- Pull for a hinged round door on a wafer dryer, used with gloved fingers many times a day.
- Mounts on a flat on the door ring's edge, 113 long and 19 deep from back to front.
- The ring has two M4 threads in that flat, 70 apart, 9.5 from its back face.
- A hood wall runs alongside, 30 mm out from the flat. A fixed plate lies 3 mm behind the ring's back face.
- Normal pull is about 5 N. Allow 100 N of misuse, in any direction, at the outermost point.
- Cleanroom: wiped with dilute alcohol, no paint that can flake, no sharp edges.
- 300 a year.

Gloves and wipes call for a smooth bare surface, so I use 2 mm stainless 304, cut by laser, bent once, tumbled and polished.

One bend makes an L. The long leg lies on the ring's edge and stands 20 mm proud of its front face. The lip turns outward, away from the door, to 13 mm from the flat. That leaves 17 mm to the hood wall for fingertips to come in behind it.

The handle is 144 long, a full hand's width, and overhangs the flat by about 15 mm at each end. Its two outer corners are rounded to 2 mm.

Pulled sideways at the tip with 100 N, the leg bends most at its screws: 100 × 29.5 / (135 × 2² / 6) = 33 MPa, far below yield. Two 4.5 holes, 70 apart, take the screws.

The part in build123d (millimetres):

```python
"""Door handle."""

from math import hypot
from build123d import *

CLEAR = {3: 3.4, 4: 4.5, 5: 5.5, 6: 6.6, 8: 9, 12: 12.5, 16: 16.5, 20: 20.5, 25: 25.5, 30: 30.5}
UP = (0, 0, 1)
RIGHT = (1, 0, 0)
SIDES = (-1, 1)
SHEET = 2
RING_T = 19
HANDLE_L, HANDLE_OUT, HANDLE_LIP, HANDLE_SCREW_V = 144, 39, 13, 35


def at(point, way=UP, x_way=None):
    """The place at point whose z points along way."""
    return Plane(origin=point, x_dir=x_way, z_dir=way).location


def outline(corners, plane=Plane.XY):
    """A sketch through corners (u, v) or (u, v, radius)."""
    with BuildSketch(plane) as sketch:
        Polygon(*[c[:2] for c in corners], align=None)
        for u, v, radius in [c for c in corners if len(c) == 3]:
            fillet(sketch.vertices().sort_by_distance((u, v, 0))[0], radius)
    return sketch.sketch


def prism(corners, axis, start, end, mode=Mode.ADD):
    """An outline extruded along X (u, v = y, z), Y (x, z) or Z (x, y)."""
    plane = {"X": Plane.YZ.offset(start), "Y": Plane.XZ.offset(-end), "Z": Plane.XY.offset(start)}[axis]
    extrude(outline(corners, plane), end - start, dir=plane.z_dir, mode=mode)


def folded(path, thickness):
    """The section of a sheet along its middle line, bent at an inside radius of one thickness."""
    normals = [((a[1] - b[1]) / hypot(b[0] - a[0], b[1] - a[1]), (b[0] - a[0]) / hypot(b[0] - a[0], b[1] - a[1])) for a, b in zip(path, path[1:])]
    faces = {1: [], -1: []}
    for (u, v), m, n in zip(path, normals[:1] + normals, normals + normals[-1:]):
        reach, turn = thickness / 2 / (1 + m[0] * n[0] + m[1] * n[1]), m[0] * n[1] - m[1] * n[0]
        for side, corners in faces.items():
            corner = (u + side * reach * (m[0] + n[0]), v + side * reach * (m[1] + n[1]))
            corners.append(corner + ((thickness if side * turn > 0 else 2 * thickness,) if turn else ()))
    return faces[1] + faces[-1][::-1]


def boss(diameter, length, starts=((0, 0, 0),), way=UP, mode=Mode.ADD):
    with Locations(*[at(p, way) for p in starts]):
        Cylinder(diameter / 2, length, align=(Align.CENTER, Align.CENTER, Align.MIN), mode=mode)


def drill(diameter, depth, starts=((0, 0, 0),), way=UP):
    boss(diameter, depth, starts, way, Mode.SUBTRACT)


def span(size):
    return -size / 2, size / 2


with BuildPart() as handle:
    prism(folded([(SHEET / 2, 0), (SHEET / 2, HANDLE_OUT - SHEET / 2), (HANDLE_LIP, HANDLE_OUT - SHEET / 2)], SHEET), "Y", *span(HANDLE_L))
    fillet(handle.edges().filter_by(Axis.Z).group_by(Axis.X)[-1], 2)
    drill(CLEAR[4], SHEET, [(0, s * HANDLE_SCREW_V, RING_T / 2) for s in SIDES], RIGHT)

result = handle.part
```
